- Carries two toothed pulleys between the belt stages of a robot's elbow drive, at up to 1500 rpm.
- Positions from the first bearing's outer face: bearing 0 to 9, large pulley 10 to 35, small pulley 36 to 61, second bearing 64 to 73.
- Both bearings are 20 × 37 × 9. The pulleys have 20 bores with keyways for a 6 × 6 key, and a set screw each.
- Peak torque from one pulley to the other: 31 N m.
- Peak belt pulls, in opposite directions: 820 N on the large pulley, 1130 N on the small.
- Closed, dry housing.
- 40 a year.

All four neighbours have a 20 bore, so the shaft is one plain diameter, 73 long, with no shoulders to turn. It is ground to 20.01, which grips the bearings' inner rings. The pulleys' set screws hold them lengthwise.

Torque enters at one pulley and leaves at the next, so one 6 × 6 × 45 key serves both and lines up their keyways. It reaches more than 21 into each, and its keyway ends short of the bearings.

The pulls partly cancel. The second bearing takes (1130 × 44 − 820 × 18) / 64 = 546 N, so the shaft bends with 546 × 20 = 10.9 N m. Through the keyway that is 17 MPa, with 22 MPa of shear: about 41 MPa combined. 42CrMo4 takes this easily, keyway notch included. A 60° centre in one end supports the shaft while it is turned and ground.

The part in build123d (millimetres):

```python
"""Countershaft, along Z. The first bearing's outer face lies at z = 5, so each z here is 5 more than the brief's position."""

import math
from functools import cache
from typing import NamedTuple
from build123d import *

UP = (Align.CENTER, Align.CENTER, Align.MIN)
CUT = Mode.SUBTRACT


class Turned(NamedTuple):
    """A round piece along Z, as steps of (diameter, from, to)."""
    outside: list
    inside: list = []
    grooves: list = []
    edge: float = 0.5  # chamfer of every outside corner


class Key(NamedTuple):
    """A DIN 6885 A key in its shaft."""
    width: float
    height: float
    length: float
    depth: float
    shaft: float
    z: float


def tan(angle):
    return math.tan(math.radians(angle))


def top(z):
    return Plane.XY.offset(z)


def drill(*patterns):
    for holes in patterns:
        steps = [(holes.d, holes.depth), holes.sink, (holes.drill, holes.drill_depth if holes.drill_depth > holes.depth else 0)]
        for d, depth in steps:
            if depth:
                with Locations(*[holes.on.location * Pos(x, y, -depth) for x, y in holes.at]):
                    Cylinder(d / 2, depth + 0.5, align=UP, mode=CUT)


def contour(shape):
    """The half section of a round piece as (radius, z), counter-clockwise, with its corners chamfered."""
    low, high = shape.outside[0][1], shape.outside[-1][2]
    inside = list(shape.inside) or [(0, low, high)]
    corners = [(d / 2, z) for d, *ends in shape.outside for z in ends] + [(d / 2, z) for d, *ends in inside for z in ends][::-1]
    points = []
    for a, b, c in zip(corners[-1:] + corners, corners, corners[1:] + corners[:1]):
        bend = (b[0] - a[0]) * (c[1] - b[1]) - (b[1] - a[1]) * (c[0] - b[0])
        size = min(shape.edge, 0.4 * math.dist(a, b), 0.4 * math.dist(b, c)) if bend > 0 and b[0] else 0
        points += [tuple(v + (w - v) * size / math.dist(b, end) for v, w in zip(b, end)) for end in (a, c)] if size else [b]
    return points


def half_section(points):
    with BuildSketch(Plane.XZ, mode=Mode.PRIVATE) as section:
        Polygon(*points, align=None)
    return section.sketch


def turn(shape):
    revolve(half_section(contour(shape)), Axis.Z)
    for d, z0, z1 in shape.grooves:
        wall = next((w for w, a, b in shape.outside if a <= z0 < b and 0 < w - d < 8), 0)
        wall = wall + 1 if wall else next(w for w, a, b in shape.inside if a <= z0 < b) - 1
        low, high = sorted((d / 2, wall / 2))
        revolve(half_section([(low, z0), (high, z0), (high, z1), (low, z1)]), Axis.Z, mode=CUT)


TIGHT = 0.01
COUNTER_BEARING_Z = 69
COUNTERSHAFT = Turned([(20 + TIGHT, 5, COUNTER_BEARING_Z + 9)])
CENTRE_DEPTH = 4  # the 60 degree centre hole that a shaft is turned on
COUNTER_KEY = Key(6, 6, 45, 3.5, 20, 41)


def key_place(key):
    """The floor of a keyway, which faces +X."""
    return Plane((key.shaft / 2 - key.depth, 0, key.z), (0, 0, 1), (1, 0, 0))


def key_outline(key):
    with BuildSketch() as outline:
        SlotOverall(key.length, key.width)
    return outline.sketch


def keyed_shaft(shape, keys, *patterns, centred=None):
    with BuildPart() as shaft:
        turn(shape)
        if centred:
            with Locations(centred.offset(-CENTRE_DEPTH)):
                Cone(0, CENTRE_DEPTH * tan(30), CENTRE_DEPTH, align=UP, mode=CUT)
        for key in keys:
            extrude(key_place(key) * key_outline(key), key.height, dir=(1, 0, 0), mode=CUT)
        drill(*patterns)
    return shaft.part


@cache
def make_countershaft():
    return keyed_shaft(COUNTERSHAFT, [COUNTER_KEY], centred=top(COUNTERSHAFT.outside[-1][2]))


result = make_countershaft()
```
